This closes the far end of a 10 t rail cart and carries its buffers and a small control panel. Datum: top of the deck, on the centre line.

The deck above is 12 mm thick and 2000 mm wide. Behind stand four girder webs, 12 mm thick, centred 646 and 840 mm either side, and the side skirts, whose outer faces are at 960 mm. Webs and skirts end 550 mm down. The two buffers have M16 studs at 725 mm either side, 220 mm down, each screwed into a tapped pad behind. The panel is 200 x 120 mm, centred 200 mm down, with M5 screws at 88 mm either side and 48 mm above and below. Its devices reach through within 55 mm either side and 20 mm up and down.

The cart may bump a wall at 13.2 t and 20 m/min. Track stops reach up to 565 mm below the datum and must pass underneath. One per cart, 60 a year.

A bump brings 13,200 x 0.333² / 2 = 0.73 kJ through the two buffers. Each buffer sits between the two webs of a girder, so the plate only has to bridge 182 mm between them. It is 10 mm S235, laser-cut, with 18 mm clearance holes for the studs; the thread is in the pad.

The lower edge is 550 mm down, level with webs and skirts, and passes the track stops by 15 mm. The plate is 1994 mm wide under the deck and tapers to 1930 mm, which still covers the skirts by 5 mm at the bottom.

A 150 x 70 mm window lets the panel's devices through and leaves the panel 25 mm of overlap all round. The four M5 holes are drilled and tapped in a jig, as a screw there needs a true thread.

The part in OpenSCAD (millimetres):

```openscad
// Rear plate.

$fn = 96;

DECK_T = 12;
END_T = 10;  // the end plates narrow downward
END_TOP = 1994;
END_LOW = 1930;
END_DOWN = 550;
END_R = 5;
BUFFER_X = 725;
BUFFER_DOWN = 220;
BUFFER_D = 18;
PANEL_DOWN = 200;
PANEL_WINDOW = [150, 70];
PANEL_R = 10;
PANEL_SCREWS = [176, 96];
PANEL_SCREW_D = 5;
SIDES = [-1, 1];
eps = 0.1;

// A round bar along z.
module rod(d, z0, z1) {
    translate([0, 0, min(z0, z1)])
        cylinder(d = d, h = abs(z1 - z0));
}

// The tapered outline, with its lower corners rounded.
module end_plate_outline() {
    low_angle = 180 - atan2(END_DOWN - DECK_T, (END_TOP - END_LOW) / 2);
    round_x = END_LOW / 2 - END_R / tan(low_angle / 2);

    hull() {
        polygon([
            [-END_TOP / 2, -DECK_T],
            [0, -END_DOWN],
            [END_TOP / 2, -DECK_T]
        ]);
        for (s = SIDES)
            translate([s * round_x, -END_DOWN + END_R])
                circle(r = END_R);
    }
}

// The tapered plate with its buffer holes; y = 0 is the top of the deck.
module end_plate_blank() {
    difference() {
        linear_extrude(END_T)
            end_plate_outline();
        for (s = SIDES)
            translate([s * BUFFER_X, -BUFFER_DOWN, 0])
                rod(BUFFER_D, -eps, END_T + eps);
    }
}

module panel_window() {
    translate([0, 0, -eps])
        linear_extrude(END_T + 2 * eps)
            offset(r = PANEL_R)
                square([PANEL_WINDOW[0] - 2 * PANEL_R, PANEL_WINDOW[1] - 2 * PANEL_R], center = true);
}

difference() {
    end_plate_blank();
    translate([0, -PANEL_DOWN, 0]) {
        panel_window();
        for (s = SIDES, e = SIDES)
            translate([s * PANEL_SCREWS[0] / 2, e * PANEL_SCREWS[1] / 2, 0])
                rod(PANEL_SCREW_D, -eps, END_T + eps);
    }
}
```
